This deck joins a racing quadcopter's arms to its body and feeds four speed controllers, 54 A in all. Origin: rotors' centre, tail +x; millimetres.

- M3 posts: (-85.5,±14), (87,±14), (±40,±21)
- M3 arm bolts: (±40.2,±30.4), (±31.3,±38.5)
- 2.5 dowels, fixed in the plate below: (±33.0,±31.5), (±28.6,±26.7)
- M3 flight controller: 30.5 square round (-44,0)
- 1.5 thick tabs: 8 along x at (±14,±26.75); 6 along y at (-80.25,±7)
- Light bar, x 89.7 to 94.5: tabs 5 x 1.6 at (90.5,±8), ties at y ±22.4
- 2.2 cradle screws: (-25,0), (49,±15)
- XT60: 2.5 pins (78,±3.6), 1.1 x 0.3 lugs (84,±6.75)
- MR30: three 1.6 pins, 3.5 apart along y, round (2.5,±8.5), (7.5,±8.5); 0.8 lugs (-2.5,±2), (-2.5,±15), (12.5,±2), (12.5,±15)
- Battery strap: 16 wide at x 66, 20.6 inside

Each arm brings 5 N upward, 85.5 mm outside its bolts. Outdoors, dry. 3,000 yearly.

One piece has to carry both current and arm loads, so I make the structural plate itself a circuit board: 1.6 mm FR4, routed in a panel. A laminate plate with a board on top would add a layer and its screws.

The outline is 186.5 mm long and narrow at both ends. Four wings widen it to 95 mm, so that it covers the arm bolts and dowels and bears on the arms. Small ears at the tail reach y ±25 and give the light bar's ties something to hold.

Two windows, 18 mm long, pass the 16 mm strap and leave a 20.6 mm spine between them. M3 screw holes are 3.2 mm. Dowel holes are 2.8 mm: the deck needs 0.3 mm of play, because the dowels are located elsewhere. Slots for the upright plates are 1.8 mm wide and those for the light bar 2.1 mm. Pin holes are 0.2 to 0.3 mm over the pins, for solder. Outline and window corners have a 1 mm radius for the router.

The model, in CadQuery:

```python
"""Main deck. The deck is the power distribution board."""

import math
import cadquery as cq

SIDES = (-1, 1)
MOTOR_X, MOTOR_Y = 93.5, 97.5
CORNERS = [(-1, -1), (-1, 1), (1, 1), (1, -1)]
ARM_ANGLE = 47.5
PLATE_T = 1.5
BOARD_T = 1.6
M3_HOLE = 3.2
CORNER_R = 1                        # inside corners that the router leaves
NOSE_POST_X, TAIL_POST_X, END_POST_Y = -85.5, 87, 14
MID_POST = (40, 21)
END_POSTS = [(x, s * END_POST_Y) for x in (NOSE_POST_X, TAIL_POST_X) for s in SIDES]
MID_POSTS = [(sx * MID_POST[0], sy * MID_POST[1]) for sx, sy in CORNERS]
ARM_BOLTS = [(-85.5, -6), (-85.5, 6)]
DOWELS_AT = (-89.5, -96)
DOWEL_D = 2.5
DOWEL_HOLE = DOWEL_D + 0.3
WING = [(58, 24.5), (34.5, 48), (16.5, 30)]
DECK_NOSE, DECK_TAIL_Y = [(-92, 0), (-89, 19.5)], 19.7
DECK_WINDOW = [(57, 10.3), (75, 10.3), (75, 18.4), (57, 21.2)]  # it passes the battery's strap
DECK_EAR_Y = 25                     # the ears under the light bar
STACK_X, STACK_PITCH = -44, 30.5    # standard flight controller pattern, M3
STACK = [(STACK_X + sx * STACK_PITCH / 2, sy * STACK_PITCH / 2) for sx, sy in CORNERS]
SIDE_Y = 26.75
SIDE_TAB_X = 14
SIDE_TAB = 8
HOLDER_X = -80.25
HOLDER_TAB_Y = 7
HOLDER_TAB = 6
TAB_PLAY = 0.3
TAB_SLOT_W = PLATE_T + TAB_PLAY
BAR_X = 89.7
BAR_TAB_Y = 8
BAR_TAB = 5
BAR_TAB_PLAY = 0.5
LENS_DEPTH = 3.2
MR30_PITCH = 3.5
MR30_LEG_HOLE = 1.9
MR30_LUG_AT = 5
MR30_LUG_PITCH = 13
MR30_LUG_HOLE = 1
MR30_MIDDLE, MR30_GRID = 5, (5, 17)
MR30_PLACES = [(MR30_MIDDLE + sx * MR30_GRID[0] / 2, sy * MR30_GRID[1] / 2) for sx, sy in CORNERS]
BOSSES = [(-25, 0), (49, -15), (49, 15)]
BOSS_HOLE = 2.4
XT60_X = 78
XT60_PITCH = 7.2
XT60_LEG_HOLE = 2.7
XT60_LUG_AT = 6
XT60_LUG_PITCH = 13.5


def closed(half):
    """A whole outline from its half on +y."""
    return half + [(x, -y) for x, y in reversed(half) if y]


def paired(points):
    return [(x, s * y) for x, y in points for s in SIDES]


def on_arm(corner, along, across):
    """The place in plan of a point on the arm at that corner."""
    c, s = math.cos(math.radians(ARM_ANGLE)), math.sin(math.radians(ARM_ANGLE))
    return corner[0] * (MOTOR_X + along * c - across * s), corner[1] * (MOTOR_Y + along * s + across * c)


BOLTS = [on_arm(corner, *bolt) for corner in CORNERS for bolt in ARM_BOLTS]
DOWELS = [on_arm(corner, along, 0) for corner in CORNERS for along in DOWELS_AT]


def tab_slots():
    """The slots for the tabs of the upright plates."""
    return (
        cq.Workplane("XY")
        .rarray(2 * SIDE_TAB_X, 2 * SIDE_Y, 2, 2)
        .slot2D(SIDE_TAB + TAB_SLOT_W, TAB_SLOT_W)
        .pushPoints(paired([(HOLDER_X, HOLDER_TAB_Y)]))
        .slot2D(HOLDER_TAB + TAB_SLOT_W, TAB_SLOT_W, 90)
        .extrude(BOARD_T)
    )


tail = BAR_X + BOARD_T + LENS_DEPTH
bar_slot_w = BOARD_T + BAR_TAB_PLAY
outline = closed(DECK_NOSE + [(-x, y) for x, y in WING] + WING[::-1] + [(BAR_X, DECK_TAIL_Y), (BAR_X, DECK_EAR_Y), (tail, DECK_EAR_Y)])
deck = (
    cq.Workplane("XY")
    .polyline(outline).close()
    .polyline(DECK_WINDOW).close()
    .polyline([(x, -y) for x, y in DECK_WINDOW]).close()
    .extrude(BOARD_T)
    .edges("|Z").fillet(CORNER_R)
    .faces(">Z").workplane(origin=(0, 0, 0))
    .pushPoints(paired([(BAR_X + BOARD_T / 2, BAR_TAB_Y)]))
    .slot2D(BAR_TAB + bar_slot_w, bar_slot_w, 90)
    .pushPoints(paired([(XT60_X + XT60_LUG_AT, XT60_LUG_PITCH / 2)]))
    .slot2D(1.7, 0.6)
    .cutThruAll()
    .cut(tab_slots())
)
legs = [(x, y + k * MR30_PITCH) for x, y in MR30_PLACES for k in (-1, 0, 1)]
lugs = [(x + sx * MR30_LUG_AT, y + s * MR30_LUG_PITCH / 2) for (x, y), (sx, _) in zip(MR30_PLACES, CORNERS) for s in SIDES]
for places, d in ((END_POSTS + MID_POSTS + BOLTS + STACK, M3_HOLE), (DOWELS, DOWEL_HOLE), (BOSSES, BOSS_HOLE),
                  (paired([(XT60_X, XT60_PITCH / 2)]), XT60_LEG_HOLE), (legs, MR30_LEG_HOLE), (lugs, MR30_LUG_HOLE)):
    deck = deck.faces(">Z").workplane(origin=(0, 0, 0)).pushPoints(places).hole(d)

result = deck
```
